Grippers of up to 50 kg with their load are bolted to this part, the last piece of a robot arm. They have a 50 mm centring bore, six M8 screws on an 80 mm circle, and pins of 8 and 6 mm on the same circle; they bear 27 mm from the reducer's output face, the datum. That face has six M6 threads on a 35 mm circle, two 8 mm dowels on 54 mm, and a 20 mm spigot 13 mm high, through which the reducer is greased from the tool side. A lip seal for an 80 mm shaft sits from 0 to 10 mm, and the fixed housing ends there. Torque peaks at 370 N m. The load's centre may lie 150 mm beyond the tool face and 200 mm off the axis. We make 1,500 a year.

Tools will be changed on this face for years, so threads, pin holes and boss need steel. C45 is turned, then drilled on the mill.

The back is an 80 mm land, 11 mm long, for the seal. The disc that follows is 118 mm across and 16 mm thick, and it clears the housing's end by 1 mm. Its M8 threads are 11 mm deep. A 49.99 mm boss, 5 mm high, centres the tool.

The output's screws sit close to the axis. By friction they hold about 6 × 14 kN × 0.15 × 17.5 mm = 220 N m, less than the 370 N m peak, so two 8 mm dowels help. Alone, each would carry 6.9 kN, or 136 MPa in shear.

The screw heads are sunk through the boss to 18 mm above the datum. An M10 × 1 thread in its middle takes the grease plug.

The model, in FreeCAD:

```python
"""Tool flange."""

import math
import FreeCAD as App
import Part
from FreeCAD import Vector

HAND_LENGTH = 175
EDGE = 0.5
DRILL_POINT = 140
PITCH = {8: 1.25}
CLEAR = {6: 6.6}
PORT, PORT_PITCH = 10, 1


def polar(r, angle):
    return r * math.cos(math.radians(angle)), r * math.sin(math.radians(angle))


def ring(d, count, start=0):
    """The points of a bolt circle."""
    return [polar(d / 2, start + 360 * k / count) for k in range(count)]


TWIST_REDUCER_OUT = 29
TWIST_BOLTS = ring(35, 6, 30)
TWIST_DOWELS = ring(54, 2)
FLANGE_SEAL = (80, 100, 10)
BODY_TOP = 106
HOUSING_FLOOR = 8
FLANGE_SEAT = BODY_TOP + HOUSING_FLOOR + TWIST_REDUCER_OUT
FLANGE_THICK, FLANGE_BOSS = HAND_LENGTH - FLANGE_SEAT, 5
FLANGE_FACE, FLANGE_HEADS = FLANGE_THICK - FLANGE_BOSS, 18  # where the tool bears, and the carrier's screws
FLANGE_PILOT = 13  # the carrier's spigot, through which axis 6 is greased from the plug in the boss
FLANGE_D, BOSS_D, BORE_D = 118, 49.99, 20


def spun(profile):
    """A solid of revolution from (diameter, z) corners."""
    corner = [Vector(d / 2, 0, z) for k, (d, z) in enumerate(profile) if (d, z) != profile[k - 1]]
    face = Part.Face(Part.makePolygon(corner + corner[:1]))
    return face.revolve(Vector(0, 0, 0), Vector(0, 0, 1), 360)


def drill_tip(d):
    return d / 2 / math.tan(math.radians(DRILL_POINT / 2))


def cutter(size, depth, d, deep, over=0):
    """What one feature takes away, below z = 0 and up to its stock."""
    return spun([(0, over), (size, over), (size, -depth), (d, -depth), (d, -deep), (0, -deep - drill_tip(d))])


def placed(tool, point, normal):
    """The tool at a point of a side whose normal points out."""
    at = App.Placement(Vector(*point), App.Rotation(Vector(0, 0, 1), Vector(*normal)))
    return tool.transformed(at.toMatrix())


port_drill = PORT - PORT_PITCH
outside = [
    (FLANGE_SEAL[0] - 2 * EDGE, 0),
    (FLANGE_SEAL[0], EDGE),
    (FLANGE_SEAL[0], 11),
    (FLANGE_D - 2 * EDGE, 11),
    (FLANGE_D, 11 + EDGE),
    (FLANGE_D, FLANGE_FACE - EDGE),
    (FLANGE_D - 2 * EDGE, FLANGE_FACE),
    (BOSS_D, FLANGE_FACE),
    (BOSS_D, FLANGE_THICK - EDGE),
    (BOSS_D - 2 * EDGE, FLANGE_THICK),
]
# the bore from the top down, with the grease port at its mouth
inside = [
    (PORT, FLANGE_THICK),
    (PORT, FLANGE_THICK - 10),
    (port_drill, FLANGE_THICK - 10),
    (port_drill, FLANGE_PILOT + 1 + EDGE),
    (port_drill + 2 * EDGE, FLANGE_PILOT + 1),
    (BORE_D, FLANGE_PILOT + 1),
    (BORE_D, EDGE),
    (BORE_D + 2 * EDGE, 0),
]
piece = spun(outside + inside)

# carrier screws and their counterbores
carrier_screw = cutter(11, FLANGE_THICK - FLANGE_HEADS, CLEAR[6], FLANGE_THICK + 1)
cuts = [placed(carrier_screw, (x, y, FLANGE_THICK), (0, 0, 1)) for x, y in TWIST_BOLTS]

# tool screws
tool_screw = cutter(8, 11, 8 - PITCH[8], 13.5)
cuts += [placed(tool_screw, (x, y, FLANGE_FACE), (0, 0, 1)) for x, y in ring(80, 6, 30)]

# large pin hole and small pin hole
cuts.append(placed(cutter(8, 10, 8 - 0.2, 10 + 1.5), (40, 0, FLANGE_FACE), (0, 0, 1)))
cuts.append(placed(cutter(6, 10, 6 - 0.2, 10 + 1.5), (-40, 0, FLANGE_FACE), (0, 0, 1)))

# carrier dowels
dowel = cutter(8, 12, 8 - 0.2, 12 + 1.5)
cuts += [placed(dowel, (x, y, 0), (0, 0, -1)) for x, y in TWIST_DOWELS]

# zero mark
cuts.append(placed(cutter(5, 4, 5, 4, over=1), (0, -FLANGE_D / 2, 19), (0, -1, 0)))

result = piece.cut(cuts)
Part.show(result)
```
